Please design the long side member of a pallet roller conveyor. It holds one end of twelve roller axles and rests on two legs.

Take the legs' top as height zero, the conveyor's middle as length zero, and the member's outer face as width zero. The legs are 50 mm wide inward from that face and 100 mm long, centred 750 mm each way. The axles are fixed, end against the member's inner face, and have M10 threads in their ends. They lie 99 mm up at 152.4 mm pitch, six on each side of the middle. The rollers are 76 mm in diameter, and the member must stay below their tops at 137 mm. Guide stands bolt to the outer face with M8 screws, 610 mm each way from the middle, 26 and 52 mm up.

A loaded pallet of 1,000 kg covers 1,100 mm of length and is shared by two members. It serves on the left and the right. We need 90 a year.

This is a beam on two legs 1,500 mm apart with 4.9 kN over its middle 1,100 mm. With the rollers' own weight the moment is about 1.3 kNm. An angle folded from 5 mm S235 does it: a web 130 mm high and a 50 mm flange that sits on the full width of the leg. At an axle hole near the middle the stress is roughly 75 MPa.

The web's top stays 7 mm under the roller tops, so pallets never touch it. The member is 1,750 mm long, which takes in the outer axles at 838 mm from the middle.

Twelve 11 mm holes take the axle screws and four 9 mm holes the guide stands. The lower of those is 26 mm up, clear of the bend, so a lock nut sits flat. The whole pattern is symmetrical about the middle, so the same piece turned round fits the other side. Laser cutting, drilling and one fold make it.

CAD program (build123d, mm):

```python
"""Side frame."""

from build123d import *

X = Vector(1, 0, 0)
Z = Vector(0, 0, 1)
CUT = Mode.SUBTRACT
CLEAR = {3: 3.4, 4: 4.5, 5: 5.5, 6: 6.6, 8: 9, 10: 11, 12: 13.5, 14: 15.5, 16: 17.5, 20: 22}  # ISO 273 medium
PALLET_CHAIN = (12.7, 8.51, 7, 11.8, 17, 16)  # 08B-1
PALLET_TOP = 665
ZONE_L = 1750
PALLET_ROLLER, PALLET_ROLLERS, PALLET_PITCH = (76, 3), 12, 12 * PALLET_CHAIN[0]
FRAME_H = 130
FRAME_FLANGE = 50
FRAME_T = 5
FRAME_Z = 528
FRAME_NOTCH = (190, 18)
AXLE_Z = PALLET_TOP - PALLET_ROLLER[0] / 2
PALLET_ROLLER_Y = [PALLET_PITCH * (k - (PALLET_ROLLERS - 1) / 2) for k in range(PALLET_ROLLERS)]
CHAIN_COVER_SCREWS = [(y, 648) for y in (-762, -305, 305, 762)]
STAND_Y = 610
STAND_SCREW_Z = (554, 580)


def middle(pair):
    return sum(pair) / 2


def extent(pair):
    return pair[1] - pair[0]


def about(size, centre=0):
    return centre - size / 2, centre + size / 2


def boss(d, way, length, *starts, mode=Mode.ADD):
    """Cylinders that run from each start along a way."""
    with Locations(*(Plane(start, z_dir=way) for start in starts)):
        Cylinder(d / 2, length, align=(Align.CENTER, Align.CENTER, Align.MIN), mode=mode)


def drill(d, way, depth, *starts):
    boss(d, way, depth, *starts, mode=CUT)


def panel(u, v, r=0, mode=Mode.ADD):
    """A rectangle between two pairs of coordinates in the open sketch, with corners of radius r."""
    with Locations((middle(u), middle(v))):
        if r:
            RectangleRounded(extent(u), extent(v), r, mode=mode)
        else:
            Rectangle(extent(u), extent(v), mode=mode)


def bend_radius(t):
    return t if t < 6 else 1.5 * t


def folded(plane, path, t, length):
    """Sheet that follows a path of square corners, lies to its left, and runs half its length each way from the plane."""
    points = [Vector(*p) for p in path]
    lefts = [Z.cross((b - a).normalized()) * t for a, b in zip(points, points[1:])]
    inner = [points[0] + lefts[0], *(p + a + b for p, a, b in zip(points[1:], lefts, lefts[1:])), points[-1] + lefts[-1]]
    with BuildSketch(plane) as section:
        Polygon(*points, *inner[::-1], align=None)
        for p, q, a, b in zip(points[1:], inner[1:], lefts, lefts[1:]):
            for corner, outside in ((p, a.cross(b).Z > 0), (q, a.cross(b).Z < 0)):
                fillet(section.vertices().sort_by_distance(corner)[0], bend_radius(t) + t * outside)
    extrude(section.sketch, length / 2, both=True)


driven = False

with BuildPart() as frame:
    folded(Plane.XZ, [(0, FRAME_H), (0, 0), (FRAME_FLANGE, 0)], FRAME_T, ZONE_L)
    drill(CLEAR[10], X, FRAME_T, *((0, y, AXLE_Z - FRAME_Z) for y in PALLET_ROLLER_Y))
    drill(CLEAR[8], X, FRAME_T, *((0, y, z - FRAME_Z) for y in about(2 * STAND_Y) for z in STAND_SCREW_Z))
    if driven:
        with BuildSketch(Plane.YZ):
            panel(about(FRAME_NOTCH[0]), about(2 * FRAME_NOTCH[1]), 6)
        extrude(amount=FRAME_FLANGE, mode=CUT)
        drill(5, X, FRAME_T, *((0, y, z - FRAME_Z) for y, z in CHAIN_COVER_SCREWS))

result = frame.part
```
